Piston rod of an air cylinder that drives a vacuum valve's stem. Heights are from the rod's lower end, valve shut; the rod rises 25 mm.

- **Stem:** 11.92 mm, ending at 13.5, with a 6 mm cross hole from front to back at 6.5. Joining it must not twist it, as it carries a thin bellows. Access is from the front.
- **Signal plate:** under the lower end, with 3.4 mm holes 9.4 mm left and right of the axis.
- **Housing:** 27 mm bore round the lower end.
- **Guide:** 25 mm bronze bush from 37.5 to 46.5, then an O-ring seal, 24.5 × 2.5.
- **Piston:** aluminium, underside at 51.5, with a 12 mm socket 6.2 deep inside a 16 mm seal recess, and a 6.6 mm through hole.
- **Load at 7 bar:** 3,520 N down, 3,175 N up.
- **Life:** 40,000 cycles between services, in air at about 66 °C.
- **Quantity:** 300 a year.

The seal needs a smooth surface that does not rust, so the rod is turned from 304 and polished. At 24.92 mm it has 0.08 mm of play in the bush. A 1 mm chamfer at the top leads it through the O-ring.

An 11.95 mm spigot centres the piston, and an M6 thread in it takes the piston's screw. Downward thrust passes through the shoulder: 3,520 N on about 211 mm² outside the seal recess is 17 MPa, mild for aluminium.

The stem enters a 12 mm socket, 15 mm deep, and is held by a cross pin. The pin goes in through a 6 mm hole from the front and screws into M5 in the back wall, so tightening it does not turn the stem. A recess sinks its head.

Two flats, 22 mm apart, hold the rod while the piston is screwed on. They end at 12 mm, and so stop 0.5 mm below the bush when the rod is up. Two M3 holes take the signal plate.

The part in CadQuery (millimetres):

```python
"""Rod."""

import cadquery as cq

CASE_H = 282
LID_T = 12
BONNET_Z = CASE_H + LID_T
DECK_Z = BONNET_Z + LID_T
PIN_D = 6
STEM_D = 12
BELLOWS_L = 36
BELLOWS_Z = 304.5
CAP_T = 5
CAP_Z = BELLOWS_Z + BELLOWS_L
STRIKER_Z = CAP_Z + CAP_T + 3
HEAT_GAP = 1
HOUSING_Z = DECK_Z + HEAT_GAP
HOUSING_H = 69
STRIP_T = 2
STRIKER_SCREWS, STRIKER_TAPPED = [(x, 0) for x in (-9.4, 9.4)], 7
ADAPTER_T = 12
END_SEAT = 10
END_BOSS = 4
ROD_D = 25
ROD_TAPPED = 16
ROD_SPIGOT, ROD_SPIGOT_L, ROD_FLATS, ROD_FLATS_L = 12, 6, 22, 12
ROD_SOCKET = 15
COUPLING_UP = 6.5
COUPLING_SEAT = 9.3
COUPLING_SINK = 8.5
COUPLING_THREAD = 5
ADAPTER_Z = HOUSING_Z + HOUSING_H
BARREL_Z = ADAPTER_Z + ADAPTER_T
PISTON_Z, ROD_Z = BARREL_Z + END_SEAT + END_BOSS, STRIKER_Z + STRIP_T
ROD_L = PISTON_Z - ROD_Z


def hole(d, y, depth):
    return cq.Workplane("XZ", origin=(0, y, COUPLING_UP)).circle(d / 2).extrude(depth)


flats = (
    cq.Workplane("XY")
    .pushPoints([(0, ROD_FLATS / 2 + 1), (0, -ROD_FLATS / 2 - 1)])
    .rect(2 * ROD_D, 2)
    .extrude(ROD_FLATS_L)
)

rod = (
    cq.Workplane("XY")
    .circle((ROD_D - 0.08) / 2)
    .extrude(ROD_L)
    .faces(">Z")
    .edges()
    .chamfer(1)
    .faces(">Z")
    .workplane()
    .circle((ROD_SPIGOT - 0.05) / 2)
    .extrude(ROD_SPIGOT_L)
    .cut(flats)
)
rod = rod.faces(">Z").workplane().hole(6, ROD_TAPPED)  # M6
rod = rod.faces("<Z").workplane().hole(STEM_D, ROD_SOCKET)
rod = rod.faces("<Z").workplane().pushPoints(STRIKER_SCREWS).hole(3, STRIKER_TAPPED)  # M3
rod = (
    rod.cut(hole(COUPLING_THREAD, 0, -ROD_D))  # M5
    .cut(hole(PIN_D, 0, ROD_D))
    .cut(hole(COUPLING_SINK, -COUPLING_SEAT, ROD_D))
)

result = rod
```
